Carry a welding robot's wrist on its roll shaft. Datum: roll and bend axes cross; x forward, y left, z up, mm.

- Roll shaft: ⌀90, bore 50, ends at x −366; collar face x −370. Five M6 on ⌀74; the top place passes wires.
- Wrist: y −51 to 62, sweeps R121. Within 46 of the bend axis its right side stands at y −38.
- Bend reducer: ⌀63 spigot, flange seat y −62, eight M4 on ⌀71.
- Left bearing: ⌀78 × 10 from y 62.
- Two crosswise motors, 40 square, 118 long. Their plates sit at y ±64, with M4 at (−10, −30), (33, −30), (33, 4) from the motor axis in x, z. Belts reach y −87 and 88.5; centres 256 (right) and 340 (left).
- Circuit board: two M3, 38 apart. Earth screw: M4.
- Home mark of the bend axis: on the tip of the right prong.
- Torch cable: ⌀26 along the roll axis, bowing up 32 near x −110.

Flange load 118 N at x 100; roll peak 65 N m. Spatter, IP54. 3,000 a year.

The cable owns the roll axis, so the motors must go above it. I put both at z 64; the belt centres then place them at x −248 and −334. Below them runs a channel 88 mm wide with its roof at z 27, open downward, so the cable can be reached.

Two prongs hold the wrist, and each is also a belt pocket that opens sideways. The pockets, motor room and channel are closed in on each other, which suits A356 cast in sand round cores. Milling them from a block would waste most of it. Between the channel and the motor room 6 mm are left. A 10 mm rim round each pocket takes twelve M4 for a gasketed cover. The side faces stand at y ±82, so the belts run partly inside the covers.

The back arches over the motors and falls to a round tip of 54 mm radius about the bend axis. At the root, a 4.2 mm deep recess centres the fork on the shaft. The shaft enters it by 4 mm, so that the fork bears on the collar and not on the shaft's end. Left empty, the 0.2 mm gap between them would join the wire hole to the open bore and miss IP54. So the fork is fitted with a ring of neutral-cure silicone sealant round the wire hole, on the floor of the recess. The screws squeeze it to 0.2 mm while it is wet, and it must be renewed whenever the fork comes off. Reducer and bearing seats are bored after casting.

CAD program (CadQuery, mm):

```python
"""Fork."""

import math
import cadquery as cq

LEFT, RIGHT, AFT = cq.Vector(0, 1, 0), cq.Vector(0, -1, 0), cq.Vector(-1, 0, 0)
UP = cq.Vector(0, 0, 1)
DRAFT = 1.5
STOCK = 2.5  # left on cast faces that are machined
LEAD_IN = 0.5
PLAY = 0.03  # added to bores that a shaft or bearing slides into
PITCH = {3: 0.5, 4: 0.7}
CLEARANCE = {6: 6.6}
FORK_ROOT, FORK_HALF, FORK_TIP_R = -370, 82, 54
FORK_BACK = [(-44, 53, 60), (-150, 82, 400), (-250, 102, 300), (-366, 100, 18)]  # x, z, corner radius, from the tip to the root
FORK_BELLY = [(-366, -8, 22), (-315, -6, 80), (-255, 12, 120), (-150, -6, 500), (-56, -32, 60)]  # and back
FORK_CONE = [  # x, z from and to, y from and to, fullness, parting
    (-375, -76, 76, -76, 76, 2, 0), (-360, -75, 76, -76, 76, 2.05, 0), (-325, -54, 76, -74, 74, 2.6, 0), (-290, -26, 76, -72, 72, 3.2, 0), (-245, 16, 76, -68, 68, 4, 0)]
CHANNEL_HALF, CHANNEL_ROOF, CHANNEL_END, CROTCH = 45, 27, -323, -206
PRONG_INSIDE, WRIST_SWING = (-54, 64), 128
B_INDEX_PAD, B_INDEX_FACE = (48, 60, -2, 14), -68  # for the home mark of the bend axis, on the tip of the right prong
FORK_RIM, FORK_WALL, BULKHEAD = 10, 6, 64
GASKET = 1
COVER_LAND = 4
GASKET_FITTED = 0.8 * GASKET
RIGHT_EAR = -38
HOLLOW = 50  # clear bore of roll shaft and flange
WAVE_SPIGOT = 63
WAVE_RIM = 79
WAVE_FLANGE = (26, 34)
WAVE_CIRCLES = (27, 71)
ROLL_BOLT_R = 37
BELT_PITCH = 3
B_PULLEYS = (24, 36)
B_BELT = 603
T_PULLEYS = (16, 56)
T_BELT = 789
WRIST_MOTOR_UP, MOTOR_PLATE = 64, 5
BEARINGS = {"6812": (60, 78, 10), "RB9016": (90, 130, 16)}
BOARD = (46, 34, 1.6)
BOARD_HOLES = [(-19, -2), (19, -2)]
BOARD_LIFT = 2


def section(x, y0, y1, z0, z1, n, mid, slope):
    """The outline across X at x: y0 to y1 wide at height mid, z0 to z1 high. n: 2 an ellipse, 6 nearly square. Both halves lean in from mid by slope."""
    y, half, edges = (y0 + y1) / 2, (y1 - y0) / 2, []
    for high in (z1 - mid, z0 - mid):
        lean = min(slope * abs(high), 0.6 * half)
        turns = [k * math.pi / 400 for k in range(401)]
        rise = [abs(math.sin(t)) ** (2 / n) if 0 < k < 400 else 0 for k, t in enumerate(turns)]
        fine = [cq.Vector(x, y + (half - lean * r) * math.copysign(abs(math.cos(t)) ** (2 / n), math.cos(t)), mid + high * r)
                for t, r in zip(turns, rise)]
        run = [0.0]
        for a, b in zip(fine, fine[1:]):
            run.append(run[-1] + (b - a).Length)
        points = [fine[0]]
        for k in range(1, 12):
            s = run[-1] * k / 12
            i = max(j for j, length in enumerate(run) if length <= s)
            points.append(fine[i] + (fine[i + 1] - fine[i]) * ((s - run[i]) / (run[i + 1] - run[i])))
        points.append(fine[-1])
        ways = [cq.Vector(0, -lean, way * high).normalized() * (run[-1] / 12) for way in (1, -1)]
        edges.append(cq.Edge.makeSpline(points, tangents=ways, parameters=[float(k) for k in range(13)], scale=False))
    return cq.Wire.assembleEdges(edges)


def even(rows):
    """Rows at even steps, on curves that pass through the given ones and never overshoot them."""
    steps = [math.hypot(b[0] - a[0], max(abs(v - u) for u, v in zip(a[1:5], b[1:5]))) for a, b in zip(rows, rows[1:])]
    rates = [[(v - u) / h for u, v in zip(a, b)] for a, b, h in zip(rows, rows[1:], steps)]
    slopes = [rates[0], *([2 * p * q / (p + q) if p * q > 0 else 0 for p, q in zip(a, b)] for a, b in zip(rates, rates[1:])), rates[-1]]
    out, count = [], min(max(round(sum(steps) / 25), 10), 30)
    for i in range(count):
        s, k = i * sum(steps) / (count - 1), 0
        while k < len(steps) - 1 and s > steps[k]:
            s, k = s - steps[k], k + 1
        t, h = s / steps[k], steps[k]
        out.append([(1 + 2 * t) * (1 - t) ** 2 * a + t * (1 - t) ** 2 * h * p + t * t * (3 - 2 * t) * b + t * t * (t - 1) * h * q
                    for a, b, p, q in zip(rows[k], rows[k + 1], slopes[k], slopes[k + 1])])
    return out


def neighbours(rows):
    return [(rows[max(k - 1, 0)], rows[min(k + 1, len(rows) - 1)]) for k in range(len(rows))]


def body(rows, at):
    """A smooth solid through rows (x, y0, y1, z0, z1, n, mid) along the X of plane at."""
    rows = even(rows)
    steep = [min(math.hypot(1, max(abs(b[1] - a[1]), abs(b[2] - a[2])) / (b[0] - a[0])), 4) for a, b in neighbours(rows)]
    return cq.Solid.makeLoft([section(*r, math.tan(math.radians(DRAFT)) * s).moved(at.location) for r, s in zip(rows, steep)])


def polar(r, angle):
    return r * math.cos(math.radians(angle)), r * math.sin(math.radians(angle))


def outline(corners, workplane):
    """A closed outline through corners (x, y, radius)."""
    arcs = []
    for k, (x, y, r) in enumerate(corners):
        at = cq.Vector(x, y)
        back, on = ((cq.Vector(*corners[j % len(corners)][:2]) - at).normalized() for j in (k - 1, k + 1))
        half = back.getAngle(on) / 2
        arcs.append((at + back * (r / math.tan(half)), at + (back + on).normalized() * (r / math.sin(half) - r), at + on * (r / math.tan(half))))
    end = arcs[0][0]
    profile = workplane.moveTo(end.x, end.y)
    for a, m, b in arcs:
        if (a - end).Length > 1e-6:
            profile = profile.lineTo(a.x, a.y)
        if (b - a).Length > 1e-6:
            profile = profile.threePointArc((m.x, m.y), (b.x, b.y))
        end = b
    return profile.close()


def oblong(x0, x1, y0, y1, r=0):
    return [(x0, y0, r), (x1, y0, r), (x1, y1, r), (x0, y1, r)]


def inset(corners, by):
    """The corners of an outline that lies further in all round."""
    points = [cq.Vector(x, y) for x, y, _ in corners]
    hand = math.copysign(1, sum(a.cross(b).z for a, b in zip(points, points[1:] + points[:1])))
    out = []
    for k, at in enumerate(points):
        before, after = (at - points[k - 1]).normalized(), (points[(k + 1) % len(points)] - at).normalized()
        moved = at + UP.cross(before + after) * (hand * by / (1 + before.dot(after)))
        r = corners[k][2]
        out.append((moved.x, moved.y, r and max(r - by * hand * math.copysign(1, before.cross(after).z), 1)))
    return out


def prism(corners, plane, start, end):
    return outline(corners, cq.Workplane(plane).workplane(offset=start)).extrude(end - start)


def spun(corners, at, way):
    """Corners (r, z) revolved about a way out of the work, with the seam turned off the main axes."""
    place = cq.Plane(origin=at, normal=way).location * cq.Location((0, 0, 0), (0, 0, 1), 37)
    return cq.Workplane("XZ").polyline(corners).close().revolve(360, (0, 0, 0), (0, 1, 0)).val().moved(place)


def drill(at, way, d, depth):
    r = d / 2
    return spun([(0, 0), (r, 0), (r, -depth), (0, -depth - r / math.tan(math.radians(59)))], at, way)


def tap(at, way, size, reach):
    """A tapped hole for a screw that reaches so far into it."""
    r, core = size / 2, (size - PITCH[size]) / 2
    depth = math.ceil(reach + 2 * PITCH[size])
    deep = depth + 2 * PITCH[size]
    return spun([(0, 0), (r, 0), (r, -depth), (core, -depth), (core, -deep), (0, -deep - core / math.tan(math.radians(59)))], at, way)


def seat(at, way, d, depth):
    """A finished bore with a lead-in."""
    r = d / 2
    return spun([(0, 0), (r + LEAD_IN, 0), (r, -LEAD_IN), (r, -depth), (0, -depth)], at, way)


def belt_span(pulleys, length):
    """Distance between the pulleys' axes that a belt's length gives."""
    small, large = (t * BELT_PITCH / math.pi for t in pulleys)
    straight = length - math.pi * (small + large) / 2
    return (straight + math.sqrt(straight ** 2 - 2 * (large - small) ** 2)) / 4


def fork_outline():
    """The side of the fork: an arched back, a round tip about the bend axis and a hollow belly."""
    low, high = (math.degrees(math.atan2(z, x) + way * math.acos(FORK_TIP_R / math.hypot(x, z))) for (x, z, _), way in ((FORK_BELLY[-1], 1), (FORK_BACK[0], -1)))
    quarter = (high - low) / 4
    return FORK_BACK + FORK_BELLY + [(*polar(FORK_TIP_R / math.cos(math.radians(quarter)), a), FORK_TIP_R) for a in (low + quarter, high - quarter)]


b_x, t_x = (-math.sqrt(belt_span(pulleys, belt) ** 2 - WRIST_MOTOR_UP ** 2) for pulleys, belt in ((B_PULLEYS, B_BELT), (T_PULLEYS, T_BELT)))
PLATE_SLOTS = [(-10, -30), (33, -30), (33, 4)]  # from the motor's axis, forward and up
REDUCER_FACE = RIGHT_EAR + 2 - WAVE_FLANGE[0]
FORK_BOARD = (-331, 40)  # x, z
FORK_EARTH = (-297, -BULKHEAD, 26)

RIM_LINE = outline(inset(fork_outline(), FORK_RIM / 2), cq.Workplane("XZ")).val()
RIM_POINTS = [RIM_LINE.positionAt((k + 0.3) / 12) for k in range(12)]

# The casting
fork = outline(inset(fork_outline(), -1.5), cq.Workplane("XZ")).extrude(FORK_HALF + STOCK, taper=1).mirror("XZ", union=True)
fork = fork.union(body(FORK_CONE, cq.Plane.named("XZ")))
index_pad = (
    outline(oblong(*B_INDEX_PAD, 4), cq.Workplane("XZ"))
    .extrude(-B_INDEX_FACE, taper=DRAFT)
    .faces("<Y").edges().fillet(1.5)
)
fork = fork.union(index_pad)

# What lies outside a face that is drafted both ways from a ridge on the parting
ridge, fall = FORK_ROOT - 4, 78 * math.tan(math.radians(1.1))
fork = fork.cut(
    cq.Workplane("XY").workplane(offset=-78)
    .polyline([(ridge, 0), (ridge + fall, 78), (ridge - 10, 78), (ridge - 10, -78), (ridge + fall, -78)]).close()
    .extrude(156)
)

# The open way between the prongs for torch cable and wrist
right, left = PRONG_INSIDE
plan = [(CROTCH, -CHANNEL_HALF, 30), (-WRIST_SWING - 30, -CHANNEL_HALF, 20), (-WRIST_SWING, right, 20), (90, right, 0),
        (90, left, 0), (-WRIST_SWING, left, 20), (-WRIST_SWING - 36, CHANNEL_HALF, 20), (CROTCH, CHANNEL_HALF, 30)]
boss = outline([(0, 0, 0), (44, 0, 0), (43, 20, 3), (0, 20, 0)], cq.Workplane("XY", origin=(0, right - 6, 0))).revolve(360, (0, 0, 0), (0, 1, 0))
channel = (
    prism(plan, "XY", -90, 125)
    .union(prism(oblong(-CHANNEL_HALF + 1, CHANNEL_HALF - 1, -90, CHANNEL_ROOF, 5), "YZ", CHANNEL_END + 2, -WRIST_SWING))
    .cut(boss)
    .union(cq.Workplane("XZ").circle(WAVE_SPIGOT / 2 - STOCK).extrude(70))
    .union(cq.Workplane("XZ").circle(BEARINGS["6812"][1] / 2 - STOCK).extrude(-78))
    .union(cq.Workplane("YZ", origin=(FORK_ROOT - 30, 0, 0)).circle(HOLLOW / 2 - STOCK).extrude(85))
)

# The two belt pockets joined by the motor room
low, high = WRIST_MOTOR_UP - 23, WRIST_MOTOR_UP + 23
rooms = (
    prism(inset(fork_outline(), FORK_RIM), "XZ", -FORK_HALF - 25, FORK_HALF + 25)
    .cut(prism(inset(plan, -FORK_WALL), "XY", -100, 125))
    .cut(prism(oblong(-400, CROTCH + 12, -BULKHEAD - 2, BULKHEAD + 2), "XY", -100, 125))
    .cut(prism(oblong(CROTCH, CROTCH + 40, -CHANNEL_HALF - FORK_WALL, CHANNEL_HALF + FORK_WALL), "XY", -100, 125))
    .cut(cq.Workplane("XZ", origin=(0, -BULKHEAD, 0)).circle(47).extrude(-BULKHEAD - 74))
    .union(prism(oblong(t_x - 22, CROTCH - 8, CHANNEL_ROOF + FORK_WALL, high + 2, 6), "XZ", -BULKHEAD + 7, BULKHEAD - 7))
    .union(prism(oblong(b_x - 58, b_x + 25, low, high, 5), "XZ", 0, BULKHEAD + 4))
    .union(prism(oblong(t_x - 22, t_x + 27, low, high, 5), "XZ", -BULKHEAD - 4, 0))
    .union(prism(oblong(t_x + 42, b_x + 10, low, high, 5), "XZ", -BULKHEAD - 4, 0))
)
fork = fork.cut(channel).cut(rooms)

# Milled faces and pockets
BULKHEAD_FACE = [(-355.5, 14, 9), (-290, 14, 9), (-255, 24, 9), (-190, 24, 9), (-190, 79, 9), (-240, 88, 9), (-355.5, 88, 9)]  # x, z, corner radius
for side in (1, -1):
    fork = fork.cut(prism(oblong(FORK_ROOT, FORK_TIP_R + 4, -FORK_TIP_R - 4, 106), "XZ", side * FORK_HALF, side * (FORK_HALF + 4)))
    fork = fork.cut(prism(BULKHEAD_FACE, "XZ", side * BULKHEAD, side * (BULKHEAD + 3)))
fork = fork.cut(prism(oblong(CHANNEL_END, CHANNEL_END + 22, -CHANNEL_HALF - 2, CHANNEL_HALF + 2, 9), "XY", CHANNEL_ROOF - 1, CHANNEL_ROOF - 81))

# Seats of the bend axis
fork = (
    fork.cut(cq.Workplane("XZ", origin=(0, REDUCER_FACE, 0)).circle((WAVE_RIM + 3) / 2).extrude(4))
    .cut(cq.Workplane(obj=seat((0, REDUCER_FACE, 0), RIGHT, WAVE_SPIGOT, 23)))
    .cut(cq.Workplane(obj=seat((0, 74, 0), LEFT, BEARINGS["6812"][1] + PLAY, 12)))
)

# Root, where the roll shaft is bolted on
root = cq.Workplane("YZ", origin=(FORK_ROOT, 0, 0))
fork = (
    fork.cut(root.circle(79).extrude(-5))
    .cut(cq.Workplane(obj=seat((FORK_ROOT, 0, 0), AFT, BEARINGS["RB9016"][0] + 0.02 + PLAY, 4.2)))
    .cut(cq.Workplane("YZ", origin=(FORK_ROOT, 0, 0)).circle(HOLLOW / 2).extrude(52))
)
root_holes = [drill((FORK_ROOT, *polar(ROLL_BOLT_R, a)), AFT, CLEARANCE[6], 50) for a in (30, -30, -90, -150, 150)]
root_holes.append(drill((FORK_ROOT, 0, ROLL_BOLT_R), AFT, 11, 36))  # for the wires; silicone sealant rings it on the recess's floor, where the shaft ends 0.2 short
fork = fork.cut(cq.Workplane().add(root_holes))

# Tapped holes
taps = []
for k in range(8):
    x, z = polar(WAVE_CIRCLES[1] / 2, 22.5 + 45 * k)
    taps.append(tap((x, REDUCER_FACE, z), RIGHT, 4, 16 - 8))
for motor_x, way in ((b_x, RIGHT), (t_x, LEFT)):
    taps += [tap((motor_x + x, way.y * BULKHEAD, WRIST_MOTOR_UP + z), way, 4, 12 - MOTOR_PLATE) for x, z in PLATE_SLOTS]
taps += [tap((FORK_BOARD[0] - y, -BULKHEAD, FORK_BOARD[1] + x), RIGHT, 3, 8 - BOARD[2] - BOARD_LIFT) for x, y in BOARD_HOLES]
taps.append(tap(FORK_EARTH, RIGHT, 4, 8 - 1))
for way in (RIGHT, LEFT):
    taps += [tap((p.x, way.y * FORK_HALF, p.z), way, 4, 12 - GASKET_FITTED - COVER_LAND) for p in RIM_POINTS]
fork = fork.cut(cq.Workplane().add(taps))

result = fork
```
